The thumb drives the moving half of a pair of hairdressing shears through this handle. Datum: pivot axis, x toward the tip, y toward this half's cutting edge, z = 0 on the plane between the blades and positive toward this half's outer face.

- Blade end face: x = -16, y = ±7.1, z = 0 to 3.
- A soft thumb liner is centred at (-62.5, 14.8), its long axis turned -27°. Its groove fits an oval hole of 22.2 × 19 mm in a ring 5 mm thick, centred on z = 0, and its lips reach 1.3 mm over each face.
- A stop screws in at (-65.4, 1.3), pointing -102° from +x: M2.5 × 0.35, stem 2.7 mm long, head 4.2 mm across.
- The other half's blade, 14 mm wide, sweeps below z = 0 through at least 120°. When closed, its shank lies below a line from (-30, -1) to (-53, -7).
- Load: 60 N from the thumb, in plane, with no lasting bend.
- Wet hair, disinfectant.
- Needed: 3,000 a year.

Bending decides the material. The shank has to stay slim, and at its thinnest, 38 mm behind the pivot, it is 2.6 mm wide and 5.1 mm high. The thumb's 60 N acts 25 mm further back, which gives 60 × 25 / 5.2 mm³ ≈ 290 MPa. Annealed austenitic stainless can yield from about 210 MPa and would stay bent, so the handle is 420 at 34 HRC, investment cast and polished.

The ring is 5 mm thick with a wall of 2.3 mm, so the liner's 1.3 mm lips lie within its faces. Edges are rounded by 0.8 mm, which also helps the liner in.

A boss 5 mm wide thickens the wall to about 4.2 mm where the stop screws in. The 2.7 mm stem therefore ends well short of the liner, and the tapped hole can go straight through.

Near the blade, a cove with a 4 mm radius takes the inner side back to z = 0.5, clear of the other blade.

The part in CadQuery (millimetres):

```python
"""Thumb handle."""

from math import cos, radians, sin
import cadquery as cq

BLADE_T = 3
WELD_X = -16  # butt weld to the blade, polished flush outside
TIP_X = 91
WELD_W, TIP_W, BELLY = 14.2, 3.5, 1.2  # across both spines of the closed pair, which swell by the belly
EDGE_SETBACK = 0.7
ROUNDING = 0.8
RING_T, RING_WALL = 5, 2.3
TAPER_X = (-22, -45)  # the outer face falls from the blade's level to the ring's
RELIEF = 0.5  # the cove's floor stands back this far from the plane between the blades
COVE_R, COVE_AT, COVE_ANGLE = 4, (-25.2, 3.6), -30
CORNER_R, TANG_CORNER_R = 1.2, 3
THUMB_AT, THUMB_TILT, THUMB_BORE = (-62.5, 14.8), -27, (11.1, 9.5)
THUMB_BLENDS = (60, 232)
THUMB_BACK = [(-46.2, 14.2), (-41.6, 11.4), (-35.4, 9.6), (-29.2, 8.3), (-22, 7.4)]
THUMB_THROAT = [(-53.4, 5.4), (-48.9, 7.7), (-44.2, 8.4), (-38.1, 7.6), (-33.5, 5.9), (-29.4, 3.4), (-26.6, 0.9), (-19.5, -7.1)]
BOSS_ANGLE, BOSS_REACH, BOSS_W = -102, 13.8, 5
STEM_THREAD = 2.5


def grown(oval, by):
    return oval[0] + by, oval[1] + by


def radial(centre, angle, reach):
    """A plane across a ring's radius, facing outward."""
    way = cq.Vector(cos(radians(angle)), sin(radians(angle)), 0)
    return cq.Plane(origin=cq.Vector(*centre) + way * reach, xDir=(0, 0, 1), normal=way)


BOSS_SEAT = radial(THUMB_AT, BOSS_ANGLE, BOSS_REACH)
BOSS_WALL = BOSS_REACH - THUMB_BORE[1]


def stations(start, end, count=6):
    return [start + (end - start) * k / (count - 1) for k in range(count)]


def swelling(x, start, end, swell):
    """Height at x of a parabola between two points."""
    t = (x - start[0]) / (end[0] - start[0])
    return start[1] + (end[1] - start[1]) * t + 4 * swell * t * (1 - t)


def side_y(x, side):
    """Where the blank's edge (1) or spine (-1) lies at x."""
    return side * swelling(x, (WELD_X, WELD_W / 2), (TIP_X, TIP_W / 2 - EDGE_SETBACK * (side > 0)), BELLY)


def blade_side(side):
    """The edge (1) or the spine (-1), from weld to tip."""
    return cq.Edge.makeSpline([cq.Vector(x, side_y(x, side), 0) for x in stations(WELD_X, TIP_X, 3)])


def ring_arc(centre, tilt, bore, blends):
    """The outside of a ring, from the back of its shank round to the throat."""
    return cq.Edge.makeEllipse(
        *grown(bore, RING_WALL),
        pnt=cq.Vector(*centre),
        xdir=cq.Vector(cos(radians(tilt)), sin(radians(tilt)), 0),
        angle1=blends[0],
        angle2=blends[1],
    )


def corner_arc(curve, end, towards, radius):
    """Rounds the corner between a curve's end (0 or 1) and a line from there towards a point.

    Returns the curve's parameter where the arc begins, the arc, and the point where it meets the line.
    """
    corner = curve.positionAt(end)
    way = (towards - corner).normalized()
    lean = curve.tangentAt(end) * (1 - 2 * end)
    up = (lean - way * way.dot(lean)).normalized()

    def centre(u):
        along = curve.tangentAt(u, mode="parameter")
        return curve.positionAt(u, mode="parameter") + (way - along * way.dot(along)).normalized() * radius

    # The arc's centre stands one radius off the line
    near, far = curve.paramAt(end), curve.paramAt(abs(end - radius / curve.Length()))
    for _ in range(50):
        middle = (near + far) / 2
        if (centre(middle) - corner).dot(up) < radius:
            near = middle
        else:
            far = middle
    hub = centre(near)
    foot = hub - up * radius
    crown = hub + (corner - hub).normalized() * radius
    return near, cq.Edge.makeThreePointArc(curve.positionAt(near, mode="parameter"), crown, foot), foot


def thumb_outline():
    ring, edge, spine = ring_arc(THUMB_AT, THUMB_TILT, THUMB_BORE, THUMB_BLENDS), blade_side(1), blade_side(-1)
    boss = [BOSS_SEAT.toWorldCoords((0, side * BOSS_W / 2)) for side in (1, -1)]
    ring_start, ring_end = ring.positionAt(0), ring.positionAt(1)
    edge_start, spine_start = edge.positionAt(0), spine.positionAt(0)
    back = cq.Edge.makeSpline(
        [ring_start, *[cq.Vector(*p) for p in THUMB_BACK], edge_start],
        tangents=[ring.tangentAt(0) * -1, edge.tangentAt(0)],
    )
    flank = cq.Edge.makeSpline([ring_end, boss[0]], tangents=[ring.tangentAt(1), boss[0] - ring_end])
    throat = cq.Edge.makeSpline(
        [boss[1], *[cq.Vector(*p) for p in THUMB_THROAT]],
        tangents=[cq.Vector(1, 0.4, 0), cq.Vector(1, -1.1, 0)],
    )
    flank_end, boss_arc_0, seat_start = corner_arc(flank, 1, boss[1], CORNER_R)
    throat_start, boss_arc_1, seat_end = corner_arc(throat, 0, boss[0], CORNER_R)
    throat_end, tang_arc, tang_start = corner_arc(throat, 1, spine_start, TANG_CORNER_R)
    return cq.Wire.assembleEdges([
        ring,
        flank.trim(flank.paramAt(0), flank_end),
        boss_arc_0,
        cq.Edge.makeLine(seat_start, seat_end),
        boss_arc_1,
        throat.trim(throat_start, throat_end),
        tang_arc,
        cq.Edge.makeLine(tang_start, spine_start),
        cq.Edge.makeLine(spine_start, edge_start),
        back,
    ])


def handle(outline, centre, tilt, bore):
    """A handle as it is cast."""
    blank = cq.Sketch().face(outline).push([centre]).ellipse(*bore, angle=tilt, mode="s").reset()
    # Side view: as high as the blade at the weld, thinner at the ring
    side_view = (
        cq.Workplane("XZ")
        .moveTo(TAPER_X[0], BLADE_T)
        .spline([(TAPER_X[1], RING_T / 2)], tangents=[(-1, 0), (-1, 0)], includeCurrent=True)
        .lineTo(-TIP_X, RING_T / 2)
        .lineTo(-TIP_X, -RING_T / 2)
        .lineTo(0, -RING_T / 2)
        .lineTo(0, BLADE_T)
        .close()
        .extrude(TIP_X, both=True)
    )
    # Cove, where the other half passes
    cove = (
        cq.Workplane("XY", origin=(-COVE_R, 0, RELIEF - 4 * COVE_R))
        .box(8 * COVE_R, 2 * WELD_W, 4 * COVE_R, centered=(False, True, False))
        .edges("|Y")
        .fillet(COVE_R)
        .rotate((0, 0, 0), (0, 0, 1), COVE_ANGLE)
        .translate((*COVE_AT, 0))
    )
    return (
        cq.Workplane("XY")
        .placeSketch(blank)
        .extrude(2 * BLADE_T, both=True)
        .intersect(side_view)
        .faces()
        .filter(lambda face: abs(face.normalAt().z) < 0.1 and face.Center().x < WELD_X - 0.1)
        .edges()
        .filter(lambda edge: abs(edge.Center().z) > RING_T / 2 - 0.1)
        .fillet(ROUNDING)
        .cut(cove)
    )


def thumb_casting():
    return handle(thumb_outline(), THUMB_AT, THUMB_TILT, THUMB_BORE)


stem_hole = cq.Workplane(BOSS_SEAT).circle(STEM_THREAD / 2).extrude(-2 * BOSS_WALL)

result = thumb_casting().cut(stem_hole)
```
